A hand pump on the side of a machine saddle feeds way oil to a distributor block on the saddle's rear face. This line joins the two.

- Datum: the tube's end inside the pump's union, which points rearwards.
- The other end lies 168 mm to the left, 23 mm further back and 42 mm higher, in a union that points straight up.
- Both unions clamp a 4 mm tube and take it in 6 mm deep.
- The saddle's rear face is 15 mm behind the datum.
- A tank floor passes overhead, 151 mm above the datum.
- Pump and distributor do not move against each other. Flow is a few millilitres a stroke.
- Oil drips and knocks from cleaning are likely.
- Quantity: 200 a year.

Nothing moves between the ends, so a rigid line will do, and it survives knocks better than a plastic one. I use soft copper tube, 4 mm outside with a 0.5 mm wall. It seals under a compression nut, and the 3 mm bore is ample for a few millilitres.

The route follows from the unions. The tube leaves the pump rearwards for 23 mm, which brings it behind the saddle's face. It rises 73 mm, runs 168 mm to the left and drops 31 mm into the distributor from above. Its highest run stays well under the tank floor.

All three bends have a 12 mm radius, three times the diameter, so one bending tool makes them. After the first bend's share, 11 mm of straight tube is left at the pump: 6 mm in the union and 5 mm free for the nut. The cut length is about 280 mm.

CAD program (CadQuery, mm):

```python
"""Oil feed tube. Copper tube from its first corner."""

import cadquery as cq

RIGHT = (1, 0, 0)
BACK = (0, 1, 0)

WALL = 16
PAD = 5
Y_TRAVEL = 250
BED_HALF = 280
BED_STEP = 400
BED_TOP = 675
Y_WAY_X = 215
TABLE_Y = Y_TRAVEL / 2
SADDLE = cq.Vector(0, TABLE_Y, BED_TOP)
SADDLE_REAR = BED_STEP - TABLE_Y
TUNNEL_HALF = 71
LUBRICATOR = cq.Plane(SADDLE + cq.Vector(BED_HALF + PAD, 224, 72), BACK, RIGHT)
LUBRICATOR_OUTLET = (28, 0, 30)
RIB_X = TUNNEL_HALF + WALL / 2
OIL_TUBE_D, OIL_TUBE_WALL, OIL_TUBE_BEND, OIL_TUBE_IN, FEED_TUBE_Z = 4, 0.5, 12, 6, 145
DISTRIBUTOR_T, DISTRIBUTOR_SPAN = 16, (10, 106)
UNION_L = 14
DISTRIBUTOR_X, OIL_TUBE_Y = (RIB_X + Y_WAY_X) / 2, SADDLE_REAR + DISTRIBUTOR_T / 2
DISTRIBUTOR = SADDLE + cq.Vector(DISTRIBUTOR_X, OIL_TUBE_Y, 0)
DISTRIBUTOR_INLET = DISTRIBUTOR + cq.Vector(0, 0, DISTRIBUTOR_SPAN[1])

PUMP_END = LUBRICATOR.toWorldCoords(LUBRICATOR_OUTLET) + cq.Vector(0, UNION_L - OIL_TUBE_IN, 0)
INLET_END = DISTRIBUTOR_INLET + cq.Vector(0, 0, UNION_L - OIL_TUBE_IN)
route = [
    PUMP_END,
    cq.Vector(PUMP_END.x, INLET_END.y, PUMP_END.z),
    *[cq.Vector(end.x, INLET_END.y, BED_TOP + FEED_TUBE_Z) for end in (PUMP_END, INLET_END)],
    INLET_END,
]
corners = [corner - PUMP_END for corner in route]
d = OIL_TUBE_D
wall = OIL_TUBE_WALL
radius = OIL_TUBE_BEND

path = cq.Wire.makePolygon(corners).fillet(radius)
tube = cq.Workplane("XZ").circle(d / 2).circle(d / 2 - wall).sweep(path)

result = tube
```
